In the oil tank of a mobile power unit the returning oil must not run straight into the suction strainer. We need a partition across the tank, which is 244 mm wide inside. Take the middle of the tank's floor as datum.

The return comes down on the right and the strainer lies on the left. The strainer, 64 mm across, 160 mm long and 0.4 kg, has to be carried by the partition through a boss with a spigot 52 mm across and 3 mm long. Its centre is 30 mm behind the middle and 79 mm up. The suction pipe arrives at the same boss from the right.

Oil stands at least about 215 mm deep with the tank level, and up to 47 l/min is drawn. The only drain is in the floor on the right, and it must empty both sides. 40 a year.

Oil has to cross somewhere, and the top is the best place: it makes the return rise and slow down before it reaches the strainer. So the plate is 209 mm high, just under the lowest oil level, and as wide as the tank, 244 mm, to be welded to both walls.

Both lower corners are cut off by 25 mm. Through these gaps the strainer's side empties to the drain, and they also clear the welds along the tank's lower edges. Some oil takes this short way in service.

The plate is 3 mm mild steel, laser-cut, thick enough to weld to the walls and to the strainer's boss. The boss sits in a 52.4 mm hole, 0.4 mm larger than its spigot. The plate stands in oil, which protects it, so it stays bare; paint there could flake off into the strainer.

The part in CadQuery (millimetres):

```python
"""Tank baffle. Parts the return from the strainer, which it carries; its lower corners let the tank drain.

x runs to the back, y up and z to the right; the tank's floor is at y = 11, and the middle of its width at x = 300.
"""

import cadquery as cq

CUT_PLAY = 0.4  # of a pin or spigot in a laser-cut hole
TANK_Y = (175, 425)
TANK_T = 3
FOOT_T = 8
SUCTION_AT = (378, 90)
STRAINER_Y = 330
BAFFLE_TOP = 220
BAFFLE_NOTCH = 25
SUCTION_BOSS_SPIGOT = 52
TANK_W = TANK_Y[1] - TANK_Y[0]
TANK_MIDDLE = sum(TANK_Y) / 2

baffle = (
    cq.Workplane("XY", origin=(TANK_MIDDLE, FOOT_T + TANK_T, 0))
    .box(TANK_W - 2 * TANK_T, BAFFLE_TOP - FOOT_T - TANK_T, TANK_T, centered=(True, False, False))
    .edges("|Z and <Y")
    .chamfer(BAFFLE_NOTCH)
    .faces(">Z")
    .workplane(origin=(STRAINER_Y, SUCTION_AT[1], TANK_T))
    .hole(SUCTION_BOSS_SPIGOT + CUT_PLAY)
)

result = baffle
```
